A robot's battery shelf overhangs a steel chassis rail, and the side panel's frame hangs free below it; this piece braces the shelf and backs the frame's foot against kicks of about 300 N. With distances from the centreline and heights from the ground, the rail's outer face is at 325 mm from 320 to 380 mm high, the shelf's underside at 380 mm high with a lip 30 mm deep from 438 mm out, and the frame's inner face at 451 mm, solid from 105 to 166 mm high, with 3 mm of rubber to go between. Above that the panel's groove comes in to 446 mm, cables fill the space below the rail out to 371 mm, the 43 kg pack's centre is at 361 mm, and 400 are needed a year.

Both jobs act in one upright plane across the robot, so one flat plate does them: 3 mm S235, laser cut and welded to rail and shelf.

The upper part is a gusset, 60 mm deep along the rail and reaching out to 416 mm under the shelf, short of its lip. With a threefold shock the pack gives 1,266 N × 36 mm = 46 N m at the rail's face, or 25 MPa.

From it a leg runs down outside the cables. It is 61 mm wide at the rail's underside, where a 300 N kick 188 mm lower gives 30 MPa, and it narrows towards the foot.

The foot is a pad 44 mm high, from 110 to 154 mm above ground, on the solid part of the frame. It ends at 448 mm to leave 3 mm for the rubber. Above the pad the edge steps back 12 mm, which keeps it 10 mm clear of the panel's groove.

The model, in FreeCAD:

```python
"""Sill stay. A gusset under the pack's shelf, whose leg props the foot of the side carrier. Drawn lying flat: x is the distance from the robot's centreline, y the height above ground."""

import math
import FreeCAD as App
import Part
from FreeCAD import Vector

HALF = 460
WALL = 3
RAIL_W = 40
RAIL_H = 60
RAIL_Z = 320
CHUTE_X = 282
SIDE_T = 3
RAIL_IN, RAIL_TOP = CHUTE_X + SIDE_T, RAIL_Z + RAIL_H
RAIL_OUT = RAIL_IN + RAIL_W
CARRIER_T, BED = 4, 2  # ABS grows 3 mm a metre more than aluminium in the sun: a bed of elastic adhesive takes that up
CARRIER_X = HALF - WALL - BED - CARRIER_T


def outline(level, points):
    """A face at height level through points (u, v) or (u, v, corner radius)."""
    places = [Vector(p[0], p[1], level) for p in points]
    count = len(points)
    corners = []
    for i, p in enumerate(places):
        if len(points[i]) < 3:
            corners.append([p])
            continue
        r = points[i][2]
        back = (places[i - 1] - p).normalize()
        ahead = (places[(i + 1) % count] - p).normalize()
        half = back.getAngle(ahead) / 2
        inward = (back + ahead).normalize()
        reach = r / math.tan(half)
        corners.append([p + back * reach, p + inward * (r / math.sin(half) - r), p + ahead * reach])
    edges = []
    for i, corner in enumerate(corners):
        if len(corner) == 3:
            edges.append(Part.Arc(*corner).toShape())
        edges.append(Part.LineSegment(corner[-1], corners[(i + 1) % count][0]).toShape())
    return Part.Face(Part.Wire(edges))


BUFFER_T = 3
SILL_STAY = (580, 132)

toe, z = CARRIER_X - BUFFER_T, SILL_STAY[1]
profile = outline(-SIDE_T / 2, [(RAIL_OUT, RAIL_TOP), (RAIL_OUT, RAIL_Z), (375, RAIL_Z, 12), (405, z - 22, 10), (toe, z - 22), (toe, z + 22), (toe - 12, z + 22, 4), (toe - 12, RAIL_Z, 20), (toe - 32, RAIL_TOP - 36, 20), (toe - 32, RAIL_TOP)])

result = profile.extrude(Vector(0, 0, SIDE_T))
Part.show(result)
```
